The window of a laboratory instrument slides up and down on two upright rods. We need the stop that ends its downward travel, one on each rod.

Heights are from the top of the floor on which the rods stand.

1. The rod is 10 mm across and runs up through the stop.
2. The window's plastic slider, 16 mm deep from front to back and centred on the rod, must come to rest with its flat underside at 78 mm.
3. The window pane hangs down past the stop. Its inner face is 8 mm from the rod's axis.
4. The window weighs 15 N and is normally balanced. Assume that the balance cord has failed, the user presses down with 35 N, and one stop takes it all.
5. The stop must stay down when the window rises. The floor is ABS.
6. It is wiped with 70% ethanol at 15 to 35 °C.
7. Each instrument has two; we need 300 a year.

A plain tube round the rod is enough: the rod keeps it upright, and its length alone sets where the window stops. Standing on the floor, it is 78 mm long.

The 10.4 mm bore drops over the 10 mm rod with 0.2 mm all round. The outside is 14 mm, so it reaches 7 mm from the axis and leaves 1 mm to the passing pane. The slider is 16 mm deep and covers the whole end of the tube.

The worst load is 15 + 35 = 50 N on one sleeve. Over a section of 69 mm² that is 0.7 MPa, which is very little for rigid PVC. PVC also stands wiping with 70% ethanol, and it can be glued to the ABS floor, so the sleeve does not ride up with the slider.

The sleeves are sawn from tube. Only the length needs care, and both sleeves of a window should be cut at one setting of the saw's stop, so that the window lands on both.

CAD program (CadQuery, mm):

```python
"""Stop sleeve."""

import cadquery as cq

SKIRT = 75
PLATE = 10  # thickness of the floor, whose underside is at SKIRT
GUIDE_D = 10
SLIDER_Z = (185, 395)
SLIDER_H = 44

outer = 14
inner = GUIDE_D + 0.4
length = SLIDER_Z[0] - SLIDER_H / 2 - SKIRT - PLATE

result = cq.Workplane("XY").circle(outer / 2).circle(inner / 2).extrude(length)
```
